Please design the fixed cover over our floor robot's spinning lidar. Heights are from the floor, radii from the lidar's axis, and bearings from the robot's nose.

The head is 31.5 mm in radius, reaches from 72.3 to 90.5 mm and looks out level at 80.75 mm. It needs as full a view as possible. The robot must pass under furniture with 105 mm of clearance.

Your part goes in from below, through a hole of 37.3 mm radius in the deck, whose underside is at 69.3 mm. Three bosses for 2.2 mm screws come down through the deck to 65.6 mm, at radius 45 and bearings 0, 120 and 240 degrees. They are 4.6 mm across at the tip.

If the robot jams under a cupboard, it pushes the cover sideways with up to 24 N. Indoor dust, 100,000 a year.

The view and the sideways push pull against each other: posts block the lidar, yet carry the roof. I use three, in line with the screws, and leave slots from 77 to 84.5 mm, centred on the beam. The front post is 4 mm wide.

Moulded ABS suits the volume. Three slides draw straight outward to form the slots and the waist, and meet at the posts. That makes the rear posts wedge-shaped, about 5 mm wide outside and under 1 mm at the inner edge, so the 24 N push has to be tested on them.

The roof's radius of 37 mm just passes the deck's hole, and its top is at 94 mm. Inside, the head has 1.5 mm above it and about 1.7 mm around it. A flange of 40 mm radius bears on the deck's underside, and three cupped ears take the bosses, with the screws driven from below.

The part in FreeCAD (millimetres):

```python
"""Turret cap."""

from math import cos, radians, sin, tan

import FreeCAD as App
import Part
from FreeCAD import Vector

WALL, THIN, DRAFT = 2.0, 1.6, 0.6
CORNER = 1.0
SMALL = 2.2  # thread-forming screws
CLEAR = {SMALL: 2.5}
HEIGHT = 94
DECK_Z = 73.5
COVER_Z = DECK_Z - WALL
CEILING = COVER_Z - 2.2
TURRET_R, POST_R, POST_W = 37, 35.5, 4
SLOT_Z0, SLOT_Z1 = 77, 84.5
COVER_SEAT = 64

ORIGIN, X, Y, Z = Vector(0, 0, 0), Vector(1, 0, 0), Vector(0, 1, 0), Vector(0, 0, 1)


def polar(r, bearing):
    return r * sin(radians(bearing)), -r * cos(radians(bearing))


def outline(points, r=0, z=0):
    """A wire through corners (x, y), rounded by r, or (x, y, radius)."""
    corners = [Vector(p[0], p[1], z) for p in points]
    turns = []
    for k, here in enumerate(corners):
        radius = points[k][2] if len(points[k]) > 2 else r
        back = (corners[k - 1] - here).normalize()
        on = (corners[(k + 1) % len(corners)] - here).normalize()
        if radius:
            half = back.getAngle(on) / 2
            reach = radius / tan(half)
            middle = here + (back + on).normalize() * (radius / sin(half) - radius)
            turns.append((here + back * reach, middle, here + on * reach))
        else:
            turns.append((here, None, here))
    edges = []
    for k, (start, middle, end) in enumerate(turns):
        if middle is not None:
            edges.append(Part.Arc(start, middle, end).toShape())
        following = turns[(k + 1) % len(turns)][0]
        if (following - end).Length > 1e-6:
            edges.append(Part.LineSegment(end, following).toShape())
    return Part.Wire(edges)


def rect(x0, x1, y0, y1, r=0, z=0):
    return outline([(x0, y0), (x1, y0), (x1, y1), (x0, y1)], r, z)


def slot(x0, x1, length):
    """A slot along z, true to size at z = 0, that widens by the draft."""
    grow = length * tan(radians(DRAFT))
    near = rect(x0, x1, SLOT_Z0, SLOT_Z1, 1.5)
    far = rect(x0 - grow, x1 + grow, SLOT_Z0 - grow, SLOT_Z1 + grow, 1.5 + grow, length)
    return Part.makeLoft([near, far], True, True)


def turret_slots():
    """The three slots that the lidar looks through, between posts at the front and on each rear quarter."""
    x, y = polar(POST_R, 120)
    side = slot(-45, y - 0.6 * POST_W, 45 - POST_W / 2)
    # (x, y, z) turns to (y, z, x)
    place = App.Placement(Vector(POST_W / 2, 0, 0), App.Rotation(Vector(1, 1, 1), 120))
    side = side.transformed(place.toMatrix())
    other = side.rotated(Vector(0, 0, (SLOT_Z0 + SLOT_Z1) / 2), Y, 180)
    rear = slot(0.4 * POST_W - x, x - 0.4 * POST_W, 45 - 13)
    # (x, y, z) turns to (-x, z, y)
    place = App.Placement(Vector(0, 13, 0), App.Rotation(Vector(0, 1, 1), 180))
    rear = rear.transformed(place.toMatrix())
    return [side, other, rear]


under, ears = CEILING - 1.8, [polar(45, a) for a in (0, 120, 240)]

profile = outline([
    (0, HEIGHT), (TURRET_R - 2.2, HEIGHT), (TURRET_R - 0.2, HEIGHT - 1.4, 0.8),
    (TURRET_R, SLOT_Z1 + 0.4), (POST_R, SLOT_Z1 + 0.4), (POST_R, CEILING, CORNER),
    (TURRET_R + 3, CEILING), (TURRET_R + 3, under), (POST_R - 1.8, under),
    (POST_R - 2.3, HEIGHT - WALL, 1), (0, HEIGHT - WALL),
])
section = Part.Face(profile).rotated(ORIGIN, X, 90)
section = section.rotated(ORIGIN, Z, 83)  # the seam lies at the back
cap = section.revolve(ORIGIN, Z, 360)

cap = cap.cut(turret_slots())

ear = Part.Face(Part.Wire([
    Part.Arc(Vector(4.6, -38.8, under), Vector(0, -34.2, under), Vector(-4.6, -38.8, under)).toShape(),
    Part.LineSegment(Vector(-4.6, -38.8, under), Vector(-4.6, -45, under)).toShape(),
    Part.Arc(Vector(-4.6, -45, under), Vector(0, -49.6, under), Vector(4.6, -45, under)).toShape(),
    Part.LineSegment(Vector(4.6, -45, under), Vector(4.6, -38.8, under)).toShape(),
])).extrude(Vector(0, 0, CEILING - under))
cap = cap.multiFuse([ear.rotated(ORIGIN, Z, a) for a in (0, 120, 240)]).removeSplitter()

taper = tan(radians(DRAFT))
length = under - COVER_SEAT
cap = cap.multiFuse([
    Part.makeCone(4.4 - length * taper, 4.4, length, Vector(x, y, COVER_SEAT)) for x, y in ears
]).removeSplitter()

depth = CEILING - COVER_SEAT - THIN
for x, y in ears:
    cap = cap.cut(Part.makeCone(2.8 - depth * taper, 2.8, depth, Vector(x, y, COVER_SEAT + THIN)))
    cap = cap.cut(Part.makeCylinder(CLEAR[SMALL] / 2, CEILING - COVER_SEAT, Vector(x, y, COVER_SEAT)))

result = cap.removeSplitter()
Part.show(result)
```
